- The hand-opened lid over a robot vacuum's dust bin, and most of what the owner sees from above.
- Datum: robot's centre; x forward, z from the floor, in mm.
- It lies on a deck at z 81, in a round recess of 169.5 radius, and ends flush with a fixed front panel at z 84.
- The panel's straight edge is at x 45.4, with its corner at z 84. The panel's rim has a radius of 165.
- Pivot: a cross axis at x 55, z 75; the lid opens 92 degrees.
- Two hinge arms, 10 wide, at y ±98, are welded on from below. Their tops lie at z 81.5 from x 29.5 to 41, each with a cross groove 2 wide and 0.8 deep at x 35.5.
- Glossy and white; it must not rattle.
- 40,000 a year.

The hard place is the front edge. The pivot lies ahead of it and below, so the lid swings up over the panel. The panel's corner is √(9.6² + 9²) = 13.2 mm from the pivot. A square edge at x 45 would have its lower corner only 11.9 mm away and strike. I bevel the edge so that it runs back toward the underside. Every point of it is then at least 13.4 mm from the pivot and passes, and the seam on top stays at 0.4 mm.

The disc has a radius of 165 mm like the panel, and is 2.5 mm thick, slightly less at the rim. Three feet, 0.5 mm high, rest on the deck. Three points cannot rock as long as the weight lies between them. The lid's centre of gravity is at x -46, so I set the two front feet at x -20 and y ±130; the weight lies 26 mm behind them, inside the triangle. With front feet at x -60 it would lie 14 mm ahead of them: the lid would tip on to its hinges, the rear foot would lift by their play, and the lid could rattle.

Two tongues, 1.9 mm wide and 0.75 mm high, fit the grooves of the hinge arms and place them for welding.

ABS takes a gloss from a polished cavity without paint. With all features on the underside, the mould opens straight.

CAD program (CadQuery, mm):

```python
"""Top lid."""

import cadquery as cq

SIDES = (1, -1)  # left, right
DECK = 81
TOP = 84
LID_R = 165
LID_SEAM = 45
LID_UNDER = 81.5
HINGE = (55, 75)
HINGE_Y = 98
HINGE_WIDTH = 10
HINGE_TONGUE = -19.5  # from the pivot; it locates the hinge's weld on the lid

lid = (
    cq.Workplane("XZ")
    .polyline([
        (0, LID_UNDER),
        (LID_R - 15, LID_UNDER),
        (LID_R - 14.5, LID_UNDER + 0.3),
        (LID_R, LID_UNDER + 0.3),
        (LID_R, TOP),
        (0, TOP),
    ])
    .close()
    .revolve(360, (0, 0), (0, 1))
    .faces(">Z")
    .edges()
    .fillet(1.2)
)

# the front edge is bevelled to swing over the panel
front = (
    cq.Workplane("XZ")
    .polyline([(LID_SEAM + 1.5, TOP + 2), (LID_SEAM - 3, TOP - 4), (200, TOP - 4), (200, TOP + 2)])
    .close()
    .extrude(250, both=True)
)

# three feet, with the centre of gravity between them
feet = (
    cq.Workplane("XY", origin=(0, 0, LID_UNDER))
    .pushPoints([(-145, 0), (-20, 130), (-20, -130)])
    .circle(5 / 2)
    .extrude(DECK - LID_UNDER)
)

tongues = (
    cq.Workplane("XY", origin=(0, 0, LID_UNDER))
    .pushPoints([(HINGE[0] + HINGE_TONGUE, s * HINGE_Y) for s in SIDES])
    .rect(1.9, HINGE_WIDTH)
    .extrude(-0.75)
)

result = lid.cut(front).union(feet).union(tongues)
```
